- 50,000 a year, one per motor: spaces an encoder's main board from its housing, keeps dust and stray light off the glass disc, and holds the emitter over it.
- Datum: the housing's deck, z toward the board; angles from the cable side.
- Deck: 27 mm across, with centring arcs of 24.8 mm, 0.8 mm high.
- Detector board on the deck: 12 mm wide, 0.8 mm thick, runs out at 180°. A connector beside the ring begins 13.75 mm from the axis.
- Disc: 24 mm, z 2.5 to 3.5. Hub screw head up to z 7.5.
- Main board: underside at z 9.2.
- Emitter: hangs from the board 9.7 mm out at 180°; 3 mm body, 3.8 mm flange 1 mm thick, 5.2 mm long.
- Two 2.2 mm screws pass through, 14.6 mm out at 120° and 300°.

Spacer, dust wall and lamp holder can be one moulding, and black glass-filled PBT also stops light.

- The ring is 9.2 mm high with a 1 mm wall: 27 mm outside and 25 mm inside at the foot, both tapering 0.6° a side. The disc keeps nearly 0.5 mm all round.
- The foot drops over the deck's arcs with 0.1 mm a side.
- A notch 12.4 mm wide and 0.9 mm high lets the detector board out.
- The emitter's block grows inward from the wall and ends at z 4.1, 0.6 mm above the disc. Its stepped bore, 3.2 and 4 mm, guides the body and takes the flange, so the board's solder joints don't have to aim it.
- Two outside ears carry the screw holes, clear of the disc. The board's screws clamp the ring, so it needs none of its own.

CAD program (CadQuery, mm):

```python
"""Holder ring. Here z counts from the motor's mounting face, so the deck, the brief's datum, lies at 74.5; +x is the cable side."""

from math import radians, tan
import cadquery as cq

DRAFT = 1.5
PIN_DRAFT = 0.5
DECK_Z = 74.5
DECK_D = 27
EAR_R = 14.6
EAR_ANGLE = 120
EAR_D = 4.6
OPTIC_R = 9.7
DETECTOR_T = 0.8
DETECTOR_W = 12
HOLDER_ID, POCKET_Z, POCKET_W = 25, 78.6, 5.8
BOARD_Z = 83.7
BOARD_HOLE = 2.4
LED = (3, 3.8, 5.2)
LED_FLANGE = 1


def cone(d, z0, z1, draft=DRAFT):
    """A boss or core pin about z that is d across at z0 and narrows toward z1."""
    r0 = d / 2
    r1 = r0 - abs(z1 - z0) * tan(radians(draft))
    return (
        cq.Workplane("XZ")
        .polyline([(0, z0), (r0, z0), (r1, z1), (0, z1)])
        .close()
        .revolve(360, (0, 0, 0), (0, 1, 0))
    )


def at_ears(solid):
    """The solid at both ears, which lie opposite each other."""
    ear = solid.translate((EAR_R, 0, 0)).rotate((0, 0, 0), (0, 0, 1), EAR_ANGLE)
    return ear.union(ear.rotate((0, 0, 0), (0, 0, 1), 180))


def holder_holes():
    """The emitter's stepped bore and the two screw holes."""
    bore = cone(LED[0] + 0.2, BOARD_Z, POCKET_Z, PIN_DRAFT + 0.1).union(
        cone(LED[1] + 0.2, BOARD_Z, BOARD_Z - LED_FLANGE)
    )
    screws = at_ears(cone(BOARD_HOLE + 0.1, BOARD_Z, DECK_Z, PIN_DRAFT + 0.1))
    return bore.translate((-OPTIC_R, 0, 0)).union(screws)


def holder_room():
    """The ring's inside and the notch over the detector board."""
    notch = cq.Workplane("XY", origin=(-DECK_D / 2, 0, DECK_Z)).box(
        DETECTOR_W / 2, DETECTOR_W + 0.4, DETECTOR_T + 0.1, centered=(True, True, False)
    )
    return cone(HOLDER_ID, DECK_Z, BOARD_Z, PIN_DRAFT + 0.1).union(notch)


def emitter_pocket():
    """The block that carries the emitter over the disc."""
    top = cq.Plane(
        origin=(-OPTIC_R - POCKET_W / 2, 0, BOARD_Z), xDir=(1, 0, 0), normal=(0, 0, -1)
    )
    limit = (
        cq.Workplane("XY", origin=(0, 0, POCKET_Z))
        .circle((HOLDER_ID + DECK_D) / 4)
        .extrude(BOARD_Z - POCKET_Z)
    )
    return (
        cq.Workplane(top)
        .slot2D(2 * POCKET_W, POCKET_W)
        .extrude(BOARD_Z - POCKET_Z, taper=1)
        .intersect(limit)
    )


ring = (
    cone(DECK_D, DECK_Z, BOARD_Z, PIN_DRAFT + 0.1)
    .union(at_ears(cone(EAR_D, DECK_Z, BOARD_Z, PIN_DRAFT + 0.1)))
    .cut(holder_room())
    .union(emitter_pocket())
    .cut(holder_holes())
)

result = ring
```
